- Conducting cage of the rotor in a four-pole, 50 Hz capacitor motor for a vacuum pump.
- Core that carries it: 49.4 mm diameter, 40 mm long, with 22 slots. Each slot reaches from radius 14.4 to 23.9, widens outward from 1.2 to 3.4 mm and opens to the air gap by a 1 mm slit. The slots twist by 22.5° from end to end.
- Room beyond the core: the rotor slides into the stator through a 50 mm bore. Bearing hubs begin 33 mm from the core's middle, and a 17 mm shaft runs through the centre.
- The motor has no starting switch and only a run capacitor. Torque at rest matters more than a little lost speed.
- Running speed: about 1,400 rpm, continuous, in room air at 5 to 40 °C.
- Yearly need: 20,000, one per pump.

Straight bars won't go into twisted slots, so the cage is die-cast straight into the core. The metal fills all 22 slots and forms both end rings in one shot, with no joints to braze.

A380 conducts less well than pure aluminium. The rotor slips more and runs warmer, but it pulls harder from rest, which is what this motor needs.

The rings carry more current than the bars. With 22 bars and four poles it is 1 / (2 × sin 16.4°) = 1.8 times as much. Each ring is 6.5 mm thick and about 10.4 mm wide, or 68 mm² against some 23 mm² in a bar, so the rings aren't the bottleneck.

They reach from radius 13.5 to 24.2 and so cover the full depth of the slots. The outside stays 0.5 mm below the core's surface and passes through the stator with it. The rings end 26.5 mm from the middle, 6.5 mm before the bearing hubs.

CAD program (FreeCAD, mm):

```python
"""Rotor cage."""

import math

import FreeCAD as App
import Part
from FreeCAD import Vector

STATOR_BORE = 50
STACK = 40
AIR_GAP = 0.3
SLOTS = 16
BARS, BAR_SLIT, SKEW, END_RING = 22, 1, 360 / SLOTS, (13.5, 24.2, 6.5)
BAR_SIDE = [(14.4, 0.55, 0.5), (23.9, 1.85, 1.1)]  # radius, half width, corner radius
AXIS = Vector(0, 0, 1)


def outline(points):
    """A wire through the corners (x, y) or (x, y, radius)."""
    corners = [Vector(p[0], p[1], 0) for p in points]
    runs = []  # the points where each corner begins and ends
    arcs = []
    for i, p in enumerate(points):
        corner = corners[i]
        if len(p) == 2:
            runs.append((corner, corner))
            arcs.append(None)
            continue
        radius = p[2]
        before = (corners[i - 1] - corner).normalize()
        after = (corners[(i + 1) % len(corners)] - corner).normalize()
        half = before.getAngle(after) / 2
        start = corner + before * (radius / math.tan(half))
        end = corner + after * (radius / math.tan(half))
        middle = corner + (before + after).normalize() * (radius / math.sin(half) - radius)
        runs.append((start, end))
        arcs.append(Part.Arc(start, middle, end).toShape())

    edges = []
    for i, arc in enumerate(arcs):
        if arc:
            edges.append(arc)
        edges.append(Part.makeLine(runs[i][1], runs[(i + 1) % len(runs)][0]))
    return Part.Wire(edges)


def rotor_slots():
    """Deep slots between parallel teeth, slit open to the air gap and skewed by one stator slot."""
    slit = BAR_SLIT / 2
    outer = BAR_SIDE[1][0]
    mouth = STATOR_BORE / 2 + 2
    section = outline(
        [(x, -y, r) for x, y, r in BAR_SIDE]
        + [(outer, -slit), (mouth, -slit), (mouth, slit), (outer, slit)]
        + BAR_SIDE[::-1]
    )

    spine = Part.Wire([Part.makeLine(Vector(0, 0, 0), Vector(0, 0, STACK))])
    helix = Part.makeHelix(360 / SKEW * STACK, STACK, 1)
    sweep = Part.BRepOffsetAPI.MakePipeShell(spine)
    sweep.setAuxiliarySpine(helix, True, 0)
    sweep.add(section)
    sweep.build()
    sweep.makeSolid()
    bar = sweep.shape()
    bar.translate(Vector(0, 0, -STACK / 2))

    # The cylinder's seam is turned away from the bar
    rotor = Part.makeCylinder(STATOR_BORE / 2 - AIR_GAP, 2 * STACK, Vector(0, 0, -STACK))
    rotor.rotate(Vector(0, 0, 0), AXIS, 180)
    bar = bar.common(rotor).Solids[0]
    return [bar.rotated(Vector(0, 0, 0), AXIS, i * 360 / BARS) for i in range(BARS)]


def end_rings():
    inner, outer, thick = END_RING
    section = Part.makePolygon([
        Vector(inner, 0, STACK / 2),
        Vector(outer, 0, STACK / 2),
        Vector(outer - 0.2, 0, STACK / 2 + thick),
        Vector(inner + 0.4, 0, STACK / 2 + thick),
        Vector(inner, 0, STACK / 2),
    ])
    ring = Part.Face(section).revolve(Vector(0, 0, 0), AXIS, 360)
    return [ring, ring.mirror(Vector(0, 0, 0), AXIS)]


top, bottom = end_rings()
cage = top.multiFuse([bottom] + rotor_slots()).removeSplitter()

result = cage
Part.show(result)
```
